On our fretless oud the left hand presses nylon strings straight onto the wood. Design the playing surface.

It is glued to the neck's flat face, which is 58 mm wide at the body joint and tapers to 36.7 mm at the nut, 190 mm away. At the joint it meets the soundboard, whose upper surface lies 2 mm above the neck's face. Fingers slide from one onto the other, so there must be no step. At the other end the nut leans against it with a good part of 396 N from the strings. The strings' undersides pass 2.6 mm above the neck's face at the nut and should clear the playing surface there by 0.5 to 1 mm.

Wound strings wear the surface, and sweat reaches it daily. 150 a year.

No step at the soundboard means 2 mm of thickness, and that also leaves 0.6 mm under the strings at the nut, inside the range asked for.

With no frets to take the wear, the wood itself must be hard. I use rosewood, and oil it instead of lacquering it: wound strings would soon cut through a lacquer film, while oil can be renewed.

The outline is a plain taper from 58 to 36.7 mm over 190 mm, flush with the neck's edges so that the hand feels no ledge. The surface is flat, so the piece can be cut from a board already sanded to thickness. Its far end is left square, as a stop for the nut.

The model, in OpenSCAD:

```openscad
// Fingerboard.

$fn = 96;

BODY_L = 490;
HEEL_R = 29;
NECK_L = 190;
NUT_W = 36;
NUT_T = 5;
BOARD_T = 2;
SCARF = 45;
NUT_SINK = 1;

NECK_END = BODY_L + NECK_L + NUT_T + NUT_SINK * tan(SCARF);  // the scarf begins behind the nut's seat

function neck_half_width(y) =
    HEEL_R + (NUT_W / 2 - HEEL_R) * (y - BODY_L) / (NECK_END - BODY_L);

module board() {
    end_w = neck_half_width(BODY_L + NECK_L);
    linear_extrude(BOARD_T)
        polygon([
            [-HEEL_R, 0],
            [HEEL_R, 0],
            [end_w, NECK_L],
            [-end_w, NECK_L]
        ]);
}

board();
```
